A gantry machine's side wall, 7.4 m long, stands on a steel floor beam 780 mm wide. Six pads, 1,200 mm apart, carry it. Design the pad.

- Datum: the pad's centre, x across the wall.
- The wall's foot plate is 19 mm thick. It bears on two strips, from x = 200 to 370 mm on each side.
- M24 screws, 45 mm long under the head, come down through the foot at x = ±270. The beam's inside can't be reached.
- At the two end pads a 16 mm dowel places the wall at x = 320, y = 40.
- Load on one pad: up to 60 kN down. The whole wall may be pushed lengthwise with 33 kN when the gantry hits its stops.
- All six tops must lie in one plane after the beam has been welded.
- Indoors, dusty; 144 a year.

The pad has to give a flat seat on a beam that welding has bowed, and a thread where no nut can be held. It is flame-cut from 35 mm S235 plate and welded to the beam. Its top is then roughed, stress-relieved and finish-milled in line with the others, which takes off 6 mm and leaves 29.

The screws reach 45 - 19 = 26 mm into it, so the M24 thread lies wholly in the pad. At 700 x 150 mm it meets both strips of the foot over 150 x 150 mm each; 60 kN gives 60,000 / 45,000 = 1.3 MPa.

Should friction fail, the two dowels share 33 kN, or 16,500 / 201 = 82 MPa in shear. Their holes are reamed together with the foot, so that both line up. Every pad has the dowel hole, though only the end ones use it: one pattern serves all six places.

The model, in FreeCAD:

```python
"""Wall pad."""

import FreeCAD as App
import Part
from FreeCAD import Vector

SIDES = (1, -1)


def both(*values):
    return [s * v for v in values for s in SIDES]


def grid(xs, ys):
    return [(x, y) for x in xs for y in ys]


SEAT_STOCK = 6
BED_T = 35 - SEAT_STOCK
WALL_BOLT = 270
WALL_DOWEL = (320, 40)


def holes(points, d):
    return [Part.makeCylinder(d / 2, BED_T, Vector(x, y, -BED_T / 2)) for x, y in points]


pad = Part.makeBox(700, 150, BED_T, Vector(-350, -75, -BED_T / 2))
pad = pad.cut(holes(grid(both(WALL_BOLT), [0]), 24))
pad = pad.cut(holes([WALL_DOWEL], 16))

result = pad
Part.show(result)
```
